This is the outer half of a dart launcher's body, split on its vertical middle plane. Everything inside is laid into it before the other half goes on. Datum: the tilt axis. "Ahead" is toward the muzzle.

- Barrel cluster, on the line through the datum: 25 in diameter, with a 28.4 flange from 42 to 44 ahead. From there it narrows to 24.4 at 72 ahead. It turns, and is pushed forward.
- Muzzle ring: 28.2 bore, from 66 to 73 ahead.
- Motor: 12 across, 10 high, 24 long, front at 30.5 ahead. The hub on its shaft, 7.8 across, starts at 31.7 ahead.
- Hammer: a bar 7 across, from 8.5 to 12.4 up, sliding 7. Its spring, 4.6 thick, pushes back with 5.2 N at 4 behind.
- Switch: 7 × 4 × 4 with a 1.6 hole, 21 ahead and 13.2 below. Its leaf, 2.4 wide, reaches to 40.5 ahead, where the cluster works it.
- Carrier: cheek at 10.25 from the split, 8.25 bore, O-ring 8 × 1.5. A notch for a 4 mm stop lies 9 below.
- Covers: 3 mm pegs at 30 and 55 ahead, ending 15.3 above and below.
- Other half: 4.45 socket, 1 deep, with a 2.6 hole, 11 ahead and 10 below.

100,000 a year.

With so much to hold, the shell works as a tray. It is black ABS with 1.6 mm walls, moulded open side up, and seven cross ribs of 1.3 mm are notched to the outline of each part. A worker lays the parts in, and the other half traps them.

The front rib stands 0.25 mm ahead of the cluster's flange and takes its forward push. Its 25.3 mm half bore is one bearing, and the 25.2 mm bore of the muzzle's spigot is the other. A pocket with 0.05 mm of play grips the motor. Three ribs guide the hammer with 0.15 mm of play, and the rearmost rib is the spring's seat.

Near the tilt axis the body narrows to 10 mm from the split, to fit between the cheeks. There an 8 mm journal and a 4 mm stop pin stand out from its side.

A small peg locates the switch, and half holes of 3.2 mm take the covers' pegs. One screw post with a spigot joins the halves, since the carrier and the muzzle ring also hold them together.

The model, in build123d:

```python
"""Pod right: the outer half of the launcher's body. The origin is the tilt axis at the split; y is up, and z runs outward.
Ahead is -x until the last line mirrors the part, and +x in the result."""

import functools
import math
from collections import namedtuple
from build123d import *

WALL = 1.6
RIB = 1.3
DRAFT = 0.6
SKIN_DRAFT = 2
ROOT_R = 0.5
PILOT, PILOT_DEPTH, SCREW_HOLE = 1.9, 11, 2.6
POST, WELL_POST, WELL, SPIGOT, SPIGOT_L, SEAT = 4.7, 7.4, 5, 4.2, 1, 2.6
JOURNAL = 8
JOURNAL_L = 3.7
PLAY = 0.25
GLUE_GAP = 0.2
STOP_PIN = 4
STOP_R = 9.5
SWITCH_BODY = (7, 4, 4)
SWITCH_HOLE = 1.6
POD = [(-66, -15.5, 15.5, 15.5, 2), (-59, -16.7, 16.7, 16.7, 2), (-45, -17.2, 17.2, 17.2, 2.1), (-31, -17.2, 17.2, 15.8, 2.4), (-16, -16.8, 16.8, 10, 3.2), (0, -15, 16, 10, 4), (9, -12.5, 13.5, 9.8, 4), (13, -7, 8, 6.5, 3)]
POD_W, POD_SCREW, POD_PEGS = 10, (-11, -10), (-55, -30)
MUZZLE, MUZZLE_D = (-73, -66), (30.5, 28, 25.2)
DRUM_D = 25
DRUM_FLANGE = (28.4, 42, 44)
CAM_LIFT = 7
POD_MOTOR_X, N20 = -30.5, (12, 10, 9, 24)
HAMMER_Y, HAMMER_W, HAMMER_BAR, HAMMER_SEAT = (5.6, 8.5, 12.4), (1.5, 3.5), (16, 32), 4
HAMMER_SPRING = dict(wire=0.45, outer=4.6, active_coils=12, free_length=24, fitted_length=HAMMER_BAR[0] - CAM_LIFT + HAMMER_SEAT)
POD_SWITCH = (-21, -13.2)


def lean(height, degrees=DRAFT):
    return abs(height) * math.tan(math.radians(degrees))


def box(x0, x1, y0, y1, r=0):
    return [(x0, y0, r), (x1, y0, r), (x1, y1, r), (x0, y1, r)]


def turns(corners):
    """For each corner: its point, the ways in and out, and the angle it turns by, positive where the outline is convex."""
    points = [Vector(c[0], c[1]) for c in corners]
    hand = math.copysign(1, sum(p.cross(q).Z for p, q in zip(points, points[1:] + points[:1])))
    for k, p in enumerate(points):
        into, out = (p - points[k - 1]).normalized(), (points[(k + 1) % len(points)] - p).normalized()
        yield p, into, out, hand * math.atan2(into.cross(out).Z, into.dot(out)), hand


def inset(corners, by):
    moved = []
    for corner, (p, into, out, angle, hand) in zip(corners, turns(corners)):
        p += Vector(0, 0, hand).cross(into + out) * (by / (1 + into.dot(out)))
        r = corner[2] if len(corner) > 2 else 0
        moved.append((p.X, p.Y, r and max(r - math.copysign(1, angle) * by, 0.2)))
    return moved


def shares(corners):
    """The share of the side before and of the side after that each corner's radius takes."""
    sides = [math.dist(c[:2], d[:2]) for c, d in zip(corners, corners[1:] + corners[:1])]
    wants = [c[2] * math.tan(abs(turn[3]) / 2) for c, turn in zip(corners, turns(corners))]
    fits = [min(1, 0.96 * side / (a + b + 1e-9)) for side, a, b in zip(sides, wants, wants[1:] + wants[:1])]
    takes = [want * min(fits[k - 1], fits[k]) for k, want in enumerate(wants)]
    return [(take / sides[k - 1], take / sides[k]) for k, take in enumerate(takes)]


def outline(corners, z=0):
    points, edges, ends = [Vector(c[0], c[1], z) for c in corners], [], []
    for k, (before, after) in enumerate(shares(corners)):
        p = points[k]
        ends.append((p + (points[k - 1] - p) * before, p + (points[(k + 1) % len(points)] - p) * after))
    for k, (start, end) in enumerate(ends):
        if (end - start).length > 1e-6:
            edges.append(Edge.make_tangent_arc(start, points[k] - start, end))
        edges.append(Edge.make_line(end, ends[(k + 1) % len(ends)][0]))
    return Wire(edges)


def taper(first, z0, last, z1):
    return Solid.make_loft([outline(first, z0), outline(last, z1)], ruled=True)


def slab(corners, z0, z1, draft=DRAFT):
    """A prism that has these corners at z0 and narrows toward z1; a negative draft widens it."""
    return taper(corners, z0, inset(corners, lean(z1 - z0, draft)), z1) if draft else Solid.extrude(Face(outline(corners, z0)), (0, 0, z1 - z0))


def peg(at, d, z0, z1, draft=DRAFT):
    """A round pin of diameter d at z0 that narrows toward z1; a negative draft widens it."""
    plane = Plane((at[0], at[1], z0), x_dir=(0.8, 0.6, 0), z_dir=(0, 0, z1 - z0))
    return Solid.make_cone(d / 2, d / 2 - lean(z1 - z0, draft), abs(z1 - z0), plane) if draft else Solid.make_cylinder(d / 2, abs(z1 - z0), plane)


def roots(builder, above):
    """Where what was last cut from a room meets its roof, above this height."""
    return builder.edges(Select.NEW).filter_by(lambda edge: edge.bounding_box().max.Z > above)


def rod(start, end, d, end_d=None):
    """A cylinder or cone that lies along the parting, its seam turned down."""
    way = Vector(end) - Vector(start)
    plane = Plane(start, x_dir=(0, 0, -1), z_dir=way)
    return Solid.make_cone(d / 2, end_d / 2, way.length, plane) if end_d else Solid.make_cylinder(d / 2, way.length, plane)


def rib(x0, x1, y0, y1, z0, z1=50):
    """A rib that ends at z0 and thickens toward the wall."""
    return slab(box(min(x0, x1), max(x0, x1), min(y0, y1), max(y0, y1)), z0, z1, -DRAFT)


def skinned(sections, closed):
    """A smooth solid over control sections, each a chain of Bezier segments; every third section lies on the skin."""
    faces = [Face.make_bezier_surface([s[j] for s in sections[k:k + 4]]) for k in range(0, len(sections) - 1, 3) for j in range(len(sections[0]))]
    chords = [] if closed else [Edge.make_line(s[-1][-1], s[0][0]) for s in (sections[0], sections[-1])]
    for k, section in enumerate((sections[0], sections[-1])):
        faces.append(Face(Wire([*(Edge.make_bezier(*segment) for segment in section), *chords[k:k + 1]])))
    if not closed:
        rims = [Edge.make_bezier(*(s[end][end] for s in sections[k:k + 4])) for end in (0, -1) for k in range(0, len(sections) - 1, 3)]
        faces.append(Face(Wire([*rims, *chords])))
    return Solid(Shell(faces))


def rates(rows, ends):
    """Steps between rows, and the slopes of curves that pass through them without overshooting; a round end turns inward."""
    steps = [math.hypot(b[0] - a[0], max(abs(v - u) for u, v in zip(a[1:4], b[1:4]))) for a, b in zip(rows, rows[1:])]
    chords = [[(v - u) / h for u, v in zip(a, b)] for a, b, h in zip(rows, rows[1:], steps)]
    middle = [[2 * p * q / (p + q) if p * q > 0 else 0 for p, q in zip(a, b)] for a, b in zip(chords, chords[1:])]
    first, last = ([c[0] * 0.2, *(v * 1.5 for v in c[1:4]), *c[4:]] if is_round else c for c, is_round in zip((chords[0], chords[-1]), ends))
    return steps, [first, *middle, last]


def inner_rows(rows, wall, ends):
    """The rows of the room inside a wall. It runs on past an end that isn't round."""
    moved = []
    for k, (row, rate) in enumerate(zip(rows, rates(rows, ends)[1])):
        grows = [-rate[1] / rate[0], rate[2] / rate[0], rate[3] / rate[0]]
        shift = wall * sum(g / math.hypot(1, g) for g in grows) / 3
        if k in (0, len(rows) - 1):
            shift = (wall if ends[k > 0] else -0.5 * (wall > 0)) * (-1 if k else 1)
        low, high, top = (wall * math.hypot(1, g) - shift * g for g in grows)
        moved.append((row[0] + shift, row[1] + low, row[2] - high, row[3] - top, *row[4:]))
    return moved


def control_rows(rows, wall, ends):
    rows = inner_rows(rows, wall, ends) if wall else rows
    (steps, slopes), net = rates(rows, ends), [rows[0]]
    for a, b, p, q, h in zip(rows, rows[1:], slopes, slopes[1:], steps):
        net += [[v + s * h / 3 for v, s in zip(a, p)], [v - s * h / 3 for v, s in zip(b, q)], b]
    return net


def arch(rows, wall=0.0, along="y", ends=(True, True), crest=None):
    """A half shell's body, lofted through arches (place, from, to, height, fullness): fullness 2 is an ellipse, 5 nearly square.
    A sixth size is the fullness on the far side of the crest. With wall: the room inside."""
    net, sections, floor = control_rows(rows, wall, ends), [], -0.5 * (wall > 0)
    for place, low, high, top, *fullness in net:
        near, far = ((2 ** (-1 / n) - 0.5) / 0.375 for n in (fullness[0], fullness[-1]))
        middle, tilt = (low + high) / 2 if crest is None else crest, lean(1, SKIN_DRAFT) * (1 - 2 * (place - net[0][0]) / (net[-1][0] - net[0][0]))
        spots = [(low, floor), (low + lean(near * top, SKIN_DRAFT), near * top), (middle - near * (middle - low), top), (middle, top),
                 (middle + far * (high - middle), top), (high - lean(far * top, SKIN_DRAFT), far * top), (high, floor)]
        points = [Vector(v, place + tilt * z, z) if along == "y" else Vector(place + tilt * z, v, z) for v, z in spots]
        sections.append([points[:4], points[3:]])
    return skinned(sections, False)


Form = namedtuple("Form", "body room openings wells studs", defaults=((), (), ()))


def moulding(form):
    with BuildPart() as piece:
        add(form.body)
        add(form.room, mode=Mode.SUBTRACT)
        for cuts in (form.openings, form.wells):
            if cuts:
                add(list(cuts), mode=Mode.SUBTRACT)
        if form.studs:
            add(list(form.studs))
    return piece.part


def posts(spots, wells, d=POST, z=0):
    """Screw posts of a shell: wide ones with wells for the heads, or slim ones with pilot holes."""
    return [peg(at, WELL_POST, z, 45, -DRAFT) if wells else peg(at, d, z, 45, -DRAFT) - peg(at, PILOT, z, z + PILOT_DEPTH) for at in spots]


def screw_features(spots, wells):
    """Openings, wells and studs of a shell's screws: each slim post's spigot locates in the wide post of the other half."""
    if wells:
        seats = [peg(at, SPIGOT + PLAY, -1, SPIGOT_L, 0) + peg(at, SCREW_HOLE, 0, SEAT, 0) for at in spots]
        return seats, [peg(at, WELL, SEAT, 45, -DRAFT) for at in spots], []
    return [], [], [peg(at, SPIGOT, 0, -SPIGOT_L, 8) - peg(at, PILOT, 0, -2, -8) for at in spots]


def drum(profile, at, angle=0, turn=180):
    """The upper half of a turned shape whose axis lies in the parting: profile is (along, radius), from at in the direction angle."""
    face = Face(Wire.make_polygon([(profile[0][0], 0), *profile, (profile[-1][0], 0)]))
    return Pos(*at) * Rot(0, 0, angle) * Rot(0 if turn == 180 else -90, 0, 0) * Solid.revolve(face, turn, Axis.X)


def notch(x0, x1, y0, y1, depth, r=0, draft=DRAFT):
    """A notch that the core makes in a rib or wall."""
    return slab(inset(box(min(x0, x1), max(x0, x1), min(y0, y1), max(y0, y1), r), -lean(depth + 1, draft) / 2), -1, depth, draft)


def journal(at, z0, z1):
    return peg(at, JOURNAL + lean(z1 - z0), z0, z1)


@functools.cache
def pod_form(wells):
    seats, heads, spigots = screw_features([POD_SCREW], wells)
    ends, (_, bar0, bar1), (wide, thick, _, long) = (False, True), HAMMER_Y, N20
    spring_y, (sx, sy) = (bar0 + bar1) / 2, POD_SWITCH
    with BuildPart() as body:
        add(arch(POD, along="x", ends=ends))
        add(drum([(MUZZLE[0] + 1.5, MUZZLE_D[2] / 2 - 1), (MUZZLE[0] + 2, MUZZLE_D[1] / 2), (MUZZLE[1] + 2, MUZZLE_D[1] / 2)], (0, 0)))  # spigot for the muzzle ring
        add([journal((0, 0), POD_W - 1, POD_W + JOURNAL_L + PLAY), peg((0, -STOP_R + 0.5), STOP_PIN, POD_W - 3, POD_W + 2, 0)])
    with BuildPart() as room:
        add([arch([(MUZZLE[1] + 2.5, *POD[0][1:]), *POD[1:]], WALL, "x", ends), peg((0, 0), JOURNAL - 3, 0, POD_W + 2.4)])
        add([rib(x, x + RIB, -20 if x < -10 else -7 if x < -5 else 4.5, 20, 0, 20)
             for x in (-DRUM_FLANGE[2] - PLAY - RIB, POD_MOTOR_X - 0.1 - RIB, -24.5, -18.5, -6.3, -1.2, HAMMER_SEAT)], mode=Mode.SUBTRACT)
        fillet(roots(room, 1), ROOT_R)
        add([*posts([POD_SCREW], wells), peg(POD_SWITCH, 3, SWITCH_BODY[2] / 2, 20, -DRAFT)], mode=Mode.SUBTRACT)
    if not wells:
        spigots.append(peg(POD_SWITCH, SWITCH_HOLE - 0.1, SWITCH_BODY[2] / 2, -1, 0))
    openings = [rod((MUZZLE[0] - 2, 0, 0), (MUZZLE[1] + 4, 0, 0), MUZZLE_D[2]), rod((-48, 0, 0), (-42, 0, 0), DRUM_D + 0.3), rod((-34, 0, 0), (-29, 0, 0), 10.2),
                notch(POD_MOTOR_X, POD_MOTOR_X + long + 0.1, -thick / 2 - 0.05, thick / 2 + 0.05, wide / 2 + 0.05), notch(-8, -3, -2.7, 2.7, 5),
                notch(-34, -10, bar0 - 0.15, bar1 + 0.15, HAMMER_W[1] + 0.15), notch(-34, -15, 4, bar0, HAMMER_W[0] + 0.2), rod((-8, spring_y, 0), (HAMMER_SEAT, spring_y, 0), HAMMER_SPRING["outer"] + 0.5),
                notch(sx - 5, sx + 5, sy - SWITCH_BODY[1] / 2 - 0.06, sy + SWITCH_BODY[1] / 2 + 0.06, SWITCH_BODY[2] / 2), notch(-34, -29, -15, -11, 2),
                *(rod((x, side * 14.5, 0), (x, side * 21, 0), 3 + GLUE_GAP) for x in POD_PEGS for side in (-1, 1))]
    if wells:  # the lead's way through the inner journal
        openings.append(peg((0, 0), JOURNAL - 3, 0, POD_W + JOURNAL_L + PLAY))
    return Form(body.part, room.part, [*seats, *openings], heads, spigots)


part = moulding(pod_form(False))

result = mirror(part, Plane.YZ)
```
